The fixed bearings of a ball screw need a seat between a belt housing and a cylinder barrel. Heights are from the housing's deck face, positive toward the barrel.

- Deck: 52 mm bore, 10 mm thick. A 48 mm pulley turns from −17 mm downward.
- Bearings: matched pair, 32 mm outside, 20 mm long together, upper face at +10. A screwed-on retainer, 54 mm across, holds them from above and needs 2 mm of outer ring to centre on.
- Barrel: 75 mm square, end face at +8, socket 69 mm x 5.5 deep, sealed by an O-ring 66 x 1.5. Four M8 screws on a 56.5 mm square pass through.
- A buffer ring, 61 x 56 x 7 mm with a 62.2 mm bead, snaps in around the retainer.
- Dowel 2.5 mm at (34, 22).
- Thrust 2,000 N both ways, 6,800 N at peak; belt pull up to 330 N at −28.5.
- 500 a year.

The bearings must be in line with the barrel, so the spigot that enters the barrel and the 32 mm bearing seat are turned in one chucking. The 75 mm square flange and the lower boss are milled first, from 6061-T6, and the block is anodised.

The bearings end at +10 and the flange at +8, so the seat is 18 mm deep and leaves the 2 mm that the retainer centres on. Below it a 6 mm shoulder takes the push. At 6,800 N its shear is 6,800 / (π x 32 x 6) = 11 MPa. The boss then ends at −16 mm, 1 mm clear of the pulley.

Its wall is 10 mm thick, which leaves room for four M5 threads on a 41 mm circle for the retainer. The spigot is bored to 61 mm for the buffer, with an undercut for the bead. The undercut ends at the height where the O-ring groove begins, which leaves 2.2 mm of wall between their corners.

The part in build123d (millimetres):

```python
"""Bearing block."""

import math
from build123d import *

SLIP = 0.04  # off a spigot that is pushed in by hand
LEAD_IN = 0.5
CLEARANCE = {2: 2.4, 3: 3.4, 4: 4.5, 5: 5.5, 8: 9}
TAP_DRILL = {2: 1.6, 3: 2.5, 4: 3.3, 5: 4.2, 8: 6.8}
PITCH = {2: 0.4, 3: 0.5, 4: 0.7, 5: 0.8, 8: 1.25}
DRILL_POINT = 140
BODY = 75
BOLT_SQUARE = 56.5
BOLTS = [(i * BOLT_SQUARE / 2, j * BOLT_SQUARE / 2) for i, j in ((1, 1), (-1, 1), (-1, -1), (1, -1))]
SPIGOT_D, SPIGOT_H = 69, 5
SEAL_ROOT, SEAL_GROOVE = 66.6, 2
DOWEL_AT = (34, 22)
DOWEL_D = 2.5
DOWEL_PRESS = 0.02
BUFFER_OD = 61
BUFFER_SEAT = SPIGOT_H
BEAD_D, BEAD_H = 62.2, 1.5  # holds a buffer in the undercut of its seat
FLANGE_T = 8
BEARING_OD = 32
BEARING_W = 10
BEARING_PROUD = 2  # the pair stands out of its seat and centres the retainer
ABUTMENT_D, ABUTMENT_T = 26, 6
BOSS_D, BOSS_H = 52, 2 * BEARING_W - BEARING_PROUD + ABUTMENT_T - FLANGE_T
RETAINER_CIRCLE = 41
RETAINER_TAP = 13
BARREL_R = 10
UP = (Align.CENTER, Align.CENTER, Align.MIN)


def half_section(*points):
    """Half the section of a round piece, from (diameter, z) points."""
    with BuildSketch(Plane.XZ, mode=Mode.PRIVATE) as section:
        with BuildLine():
            Polyline(*[(d / 2, z) for d, z in points], close=True)
        make_face()
    return section.sketch


def blind_section(d, depth, thread=None, tapped=0):
    """Half the section of a drilled hole that goes down from z = 0, tapped at its mouth if a thread is given."""
    point = d / 2 / math.tan(math.radians(DRILL_POINT / 2))
    mouth = [(thread, 0), (thread, -tapped), (d, -tapped)] if thread else [(d, 0)]
    return half_section((0, 0), *mouth, (d, -depth), (0, -depth - point))


def drilled(thread, tapped):
    """Depth of the tap drill's full diameter."""
    return tapped + 3 * PITCH[thread]


def hole_tool(d, depth, thread=None, tapped=0):
    with BuildPart(mode=Mode.PRIVATE) as tool:
        revolve(blind_section(d, depth, thread, tapped), Axis.Z)
    return tool.part


def tap_tool(thread, tapped):
    return hole_tool(TAP_DRILL[thread], drilled(thread, tapped), thread, tapped)


def spigot_points(z, way):
    """The outside of a barrel spigot with its O-ring groove, from its root at z; way is 1 upward, -1 downward."""
    d, land = SPIGOT_D - SLIP, (SPIGOT_H - SEAL_GROOVE) / 2
    steps = [(d, 0), (d, land), (SEAL_ROOT, land), (SEAL_ROOT, land + SEAL_GROOVE), (d, land + SEAL_GROOVE),
             (d, SPIGOT_H - LEAD_IN), (d - 2 * LEAD_IN, SPIGOT_H)]
    return [(across, z + way * h) for across, h in steps]


def block_bore_points():
    """The inside of the bearing block from the top down: seat of buffer and retainer, bearing seat and abutment."""
    top, seat = FLANGE_T + SPIGOT_H, ABUTMENT_T - BOSS_H
    return [(BUFFER_OD + 2 * LEAD_IN, top), (BUFFER_OD, top - LEAD_IN), (BUFFER_OD, FLANGE_T), (BEARING_OD + 2 * LEAD_IN, FLANGE_T),
            (BEARING_OD, FLANGE_T - LEAD_IN), (BEARING_OD, seat), (ABUTMENT_D, seat), (ABUTMENT_D, -BOSS_H)]


boss = BOSS_D - SLIP
with BuildPart() as block:
    with BuildSketch():
        RectangleRounded(BODY, BODY, BARREL_R)
        Circle(BOSS_D / 2 - 1, mode=Mode.SUBTRACT)
    extrude(amount=FLANGE_T)
    revolve(half_section((0, -BOSS_H), (boss - 2 * LEAD_IN, -BOSS_H), (boss, LEAD_IN - BOSS_H), (boss, 0),
                         *spigot_points(FLANGE_T, 1), (0, FLANGE_T + SPIGOT_H)), Axis.Z)
    revolve(half_section((0, FLANGE_T + SPIGOT_H), *block_bore_points(), (0, -BOSS_H)), Axis.Z, mode=Mode.SUBTRACT)
    with Locations((0, 0, FLANGE_T + SPIGOT_H - BUFFER_SEAT)):
        Cylinder(BEAD_D / 2, BEAD_H, align=UP, mode=Mode.SUBTRACT)
    with Locations(*BOLTS):
        Hole(CLEARANCE[8] / 2)
    with Locations(DOWEL_AT):
        Hole((DOWEL_D - DOWEL_PRESS) / 2)
    with Locations((0, 0, FLANGE_T)), PolarLocations(RETAINER_CIRCLE / 2, 4):
        add(tap_tool(5, RETAINER_TAP), mode=Mode.SUBTRACT)

result = block.part
```
